This disc links a motor-driven spindle to a front disc that turns the insert of a radiation phantom. The datum is the spindle's axis at its flange face.

Behind is a 112 mm flange with a spigot 70 mm across and 3 mm long, and four M4 threads on a 100 mm circle. A 4 mm dowel stands 16 mm out of the flange, 50 mm from the axis and midway between two of these threads; it must reach the front disc too.

In front lies the other disc, 250 mm across and 12 mm thick, flat against this one. It has four M4 threads on a 220 mm circle, at the same angles as the flange's, and takes its screws from behind. A 15 mm pin on the axis centres it. The phantom's cradle begins 25 mm ahead of the flange.

The stalled motor gives 3.5 N m. The phantom is irradiated, so keep dense material away. Five a year.

3.5 N m at the flange screws' 50 mm radius is only 70 N, so beam and flatness decide more than strength. I rout it from 10 mm cast acrylic, 250 mm across to back the whole front disc. With the 12 mm disc that fills 22 of the 25 mm and leaves 3 mm to the cradle.

At the back a 70 mm recess takes the spigot. It is 3.5 mm deep for a 3 mm spigot, so the disc seats on the flange and not on the spigot's end.

The flange screws sit in 8 mm counterbores that leave a 5 mm floor. An M4 cap head with a thin spring washer is 4.5 mm high, so it stays below the front face. The front disc's screws pass plain holes on the 220 mm circle.

The 15 mm bore holds the centring pin. The dowel's hole is 4.1 mm: it clocks the disc without fighting the spigot.

Nine holes join the disc to its neighbours; without them it could be neither screwed to the flange nor carry the front disc. They are four of 4.5 mm through on the 100 mm circle, counterbored 8 mm wide and 5 mm deep from the front; four of 4.5 mm through on the 220 mm circle, at the same angles; and the dowel's, 4.1 mm through, 50 mm from the axis and midway between two flange screws.

The part in build123d (millimetres):

```python
"""Drive disc."""

from collections import namedtuple
from build123d import *

DISC_D = 250
DRIVE_DISC_T = 10
CENTRE_D = 15
SPIGOT_RECESS = 3.5
SPINDLE_D = 70
HUB_PCD = 100
DISC_PCD = 220
SCREW_FLOOR = 5  # left under the flange screws' heads
DISC_DOWEL_HOLE = 4.1
Metric = namedtuple("Metric", "pitch clear sink cap button key")
METRIC = {2.5: Metric(0.45, 2.9, 5, 4.5, 4.7, 2), 3: Metric(0.5, 3.4, 6, 5.5, 5.7, 2.5), 4: Metric(0.7, 4.5, 8, 7, 7.6, 3),
          5: Metric(0.8, 5.5, 10, 8.5, 9.5, 4), 6: Metric(1, 6.6, 11, 10, 10.5, 5)}
ON = (Align.CENTER, Align.CENTER, Align.MIN)


with BuildPart() as part:
    Cylinder(DISC_D / 2, DRIVE_DISC_T, align=ON)
    Hole(CENTRE_D / 2)
    Cylinder(SPINDLE_D / 2, SPIGOT_RECESS, align=ON, mode=Mode.SUBTRACT)
    with Locations((0, 0, DRIVE_DISC_T)):
        with PolarLocations(HUB_PCD / 2, 4, 45):  # flange screws, sunk from the front
            CounterBoreHole(METRIC[4].clear / 2, METRIC[4].sink / 2, DRIVE_DISC_T - SCREW_FLOOR)
    with PolarLocations(DISC_PCD / 2, 4, 45):  # the front disc's screws
        Hole(METRIC[4].clear / 2)
    with Locations((0, -HUB_PCD / 2)):  # dowel, midway between two flange screws
        Hole(DISC_DOWEL_HOLE / 2)

result = part.part
```
